Needed: 80,000 a year of the piece that keeps a finger's middle part against the back of a rehabilitation glove. When the glove straightens the finger, the back lifts and this piece has to bring the finger with it.

- The glove's back is a 2 mm cloth strip about 28 mm wide here. The piece joins its two long edges and passes under the finger.
- Room for a finger 22 mm wide and 16 mm deep, measured from the strip's underside.
- Pull when opening: about 4 N, shared by the two sides.
- The finger bends through up to 72° at a joint 6 mm or more from the piece's middle, so the piece must not bunch up in the crease.
- Touches sweaty skin for an hour a day.

A plain band does this job if it is sewn on further from the joint than the 6 mm given, so it is die-cut from 2 mm faced neoprene with no shaping. The cut length is two 5 mm legs plus half a turn at the middle of the cloth: 10 + π × 13 = 50.8 mm.

Wrapped round, it is 24 mm wide and 17 mm deep inside, which leaves 1 mm on each side of the finger and 1 mm below. Outside it measures 28 mm, so the legs come up under the strip's edges, where they are sewn.

I make it 11 mm wide. With its middle 6 mm from the joint, its edge ends 0.5 mm short of it. That is too close. At 72° each side of the crease leans in by 36°, about a pivot near the middle of the finger's depth. The band's outside lies 8 + 1 + 2 = 11 mm below that pivot, where the crease takes 11 × tan 36° = 8 mm, so about 7.5 mm of the band's width bunches up in it. A narrower band doesn't cure that, because the crease reaches past the band's middle. So I ask the designer of the glove's back to place the band's middle at least 14 mm from the 72° joint (8 + 5.5 = 13.5 mm). Where that distance is 6 mm, the band moves 8 mm toward the fingertip. Its edge then lies 14 - 5.5 = 8.5 mm from the joint, 0.5 mm clear of the crease, and the band itself stays plain. Each leg takes 2 N on 11 × 2 = 22 mm², about 0.09 N/mm², so strength doesn't ask for more width.

CAD program (FreeCAD, mm):

```python
"""Finger loop. The strip's underside is the plane x = 0; X points down from it, and Y runs along the finger."""

import FreeCAD as App
import Part
from FreeCAD import Vector

CLOTH = 2
LOOP_W = 11  # its middle is sewn on at least 14 mm from a joint that bends 72°
LOOP_R = 12
LOOP_LEG = 5


def loop_pattern():
    """From one hem down, round the finger and up to the other."""
    y = -LOOP_W / 2
    outer = LOOP_R + CLOTH
    centre = Vector(LOOP_LEG, y, -outer)

    upper = Part.makePolygon([
        Vector(LOOP_LEG, y, -CLOTH),
        Vector(0, y, -CLOTH),
        Vector(0, y, 0),
        Vector(LOOP_LEG, y, 0),
    ])
    outside = Part.Arc(
        centre + Vector(0, 0, outer),
        centre + Vector(outer, 0, 0),
        centre + Vector(0, 0, -outer),
    ).toShape()
    lower = Part.makePolygon([
        Vector(LOOP_LEG, y, -2 * outer),
        Vector(0, y, -2 * outer),
        Vector(0, y, -2 * outer + CLOTH),
        Vector(LOOP_LEG, y, -2 * outer + CLOTH),
    ])
    inside = Part.Arc(
        centre + Vector(0, 0, -LOOP_R),
        centre + Vector(LOOP_R, 0, 0),
        centre + Vector(0, 0, LOOP_R),
    ).toShape()
    return Part.Face(Part.Wire(upper.Edges + [outside] + lower.Edges + [inside]))


loop = loop_pattern().extrude(Vector(0, LOOP_W, 0))

# the corners of both hems
corners = [
    e for e in loop.Edges
    if abs(e.CenterOfMass.x) < 0.01 and abs(abs(e.CenterOfMass.y) - LOOP_W / 2) < 0.01
]
result = loop.makeFillet(0.5, corners)
Part.show(result)
```
